A 19 mm wide camera sits in the nose of a quadcopter between two upright cheeks. Design the cheek; 6,000 are needed a year.

Datum: centre of its slot at the floor's top face, x forward, y up, mm.
- Floor: 3 thick, with a slot 5.1 long and 2.7 wide.
- Roof: 2 thick, 35 above the floor, with the same slot directly above. Its front edge is at x = 9. Screws in posts beside the cheeks pull the roof down.
- The cheek should be held by floor and roof alone and must not rattle.
- M2 screws enter the camera from each side. Its tilt is set by hand, and tightening them holds it.
- Light and cheap; used outdoors.

With no screws of its own, the cheek has to be trapped. I give it 5 mm tabs that enter both slots and make its shoulders 35.1 mm high. That is 0.1 mm more than the gap, so the roof's screws pinch it tight.

Phenolic laminate, 2.5 mm thick, leaves 0.2 mm for sheet tolerance in the slot; the camera's screws then draw the cheek inward. The lower tab is 2.6 mm deep and the upper one 1.9 mm, so neither comes through. Round reliefs beside the tabs let the shoulders seat despite the router's radius.

Two angled slots, 2.2 mm wide, take the M2 screws and allow tilt; the range needs trying with a camera. The front edge bulges to 20 mm ahead of the datum, leaving 4 mm of material in front of the slots. Behind, a deep notch saves mass, while a long foot steadies the cheek on the floor.

The part in OpenSCAD (millimetres):

```openscad
// Camera plate.

$fn = 192;

TOP_T = 2;
CAMERA_T = 2.5;
M2_CLEAR = 2.2;
LEAD_IN = 0.3;  // chamfer on the tips of the tabs
STANDOFF_H = 35;
EPS = 0.01;

TAB_L = 5;
PINCH = 0.1;  // the shoulders are taller than the standoffs, so the nose screws clamp them between floor and top plate
SHOULDER_H = STANDOFF_H + PINCH;
LOWER_TAB_H = 2.6;
RELIEF_D = 1.6;  // T-bones in the square corners; they leave the end faces of tabs and slots whole
HORN_X = 9.5;
HORN_H = 37.5;

// Corners as [x, y, fillet radius]
CAMERA_FRONT = [[12, 0, 1], [21.5, 16.5, 14], [13, HORN_H, 1.2], [HORN_X, HORN_H, 0.8], [HORN_X, SHOULDER_H, 0]];
CAMERA_BACK = [[-6.5, SHOULDER_H, 0], [2.5, 15.5, 2.5], [-17.5, 12, 5], [-18.5, 0, 0]];
CAMERA_OUTLINE = concat(CAMERA_FRONT, CAMERA_BACK);
CAMERA_SLOTS = [[[11, 13], [14.5, 15]], [[8, 23], [13.5, 19.5]]];  // for the camera's M2 side screws

function pair(point) = [point, [-point[0], point[1]]];

function xy(c) = [c[0], c[1]];
function unit(v) = v / norm(v);

// The points of the arc that rounds corner p between its neighbours a and b
function fillet(a, p, b, r) =
    r == 0 ? [p] :
    let (
        u = unit(a - p),
        v = unit(b - p),
        half = acos(u * v) / 2,
        centre = p + unit(u + v) * r / sin(half),
        first = p + u * r / tan(half) - centre,
        start = atan2(first[1], first[0]),
        turn = sign(v[0] * u[1] - v[1] * u[0]) * (180 - 2 * half),
        steps = ceil(abs(turn) / 360 * $fn)
    )
    [for (i = [0:steps]) let (t = start + turn * i / steps) centre + r * [cos(t), sin(t)]];

// The face inside a table of corners.
module outline(corners) {
    n = len(corners);
    polygon([
        for (i = [0:n - 1])
            each fillet(xy(corners[(i + n - 1) % n]), xy(corners[i]), xy(corners[(i + 1) % n]), corners[i][2])
    ]);
}

module slot(start, end, width) {
    hull()
        for (p = [start, end])
            translate(p) circle(d = width);
}

module tab(h) {
    polygon([
        [-TAB_L / 2, -EPS],
        [TAB_L / 2, -EPS],
        [TAB_L / 2, h - LEAD_IN],
        [TAB_L / 2 - LEAD_IN, h],
        [-TAB_L / 2 + LEAD_IN, h],
        [-TAB_L / 2, h - LEAD_IN]
    ]);
}

module profile() {
    beside_tab = (TAB_L + RELIEF_D) / 2;
    difference() {
        union() {
            outline(CAMERA_OUTLINE);
            mirror([0, 1, 0]) tab(LOWER_TAB_H);
            translate([0, SHOULDER_H]) tab(TOP_T - PINCH);
        }
        // Reliefs keep the roots of the tabs and the horn clear of the plates' edges
        for (p = concat(pair([beside_tab, 0]), pair([beside_tab, SHOULDER_H]), [[HORN_X - RELIEF_D / 2, SHOULDER_H]]))
            translate(p) circle(d = RELIEF_D);
        for (s = CAMERA_SLOTS)
            slot(s[0], s[1], M2_CLEAR);
    }
}

linear_extrude(height = CAMERA_T) profile();
```
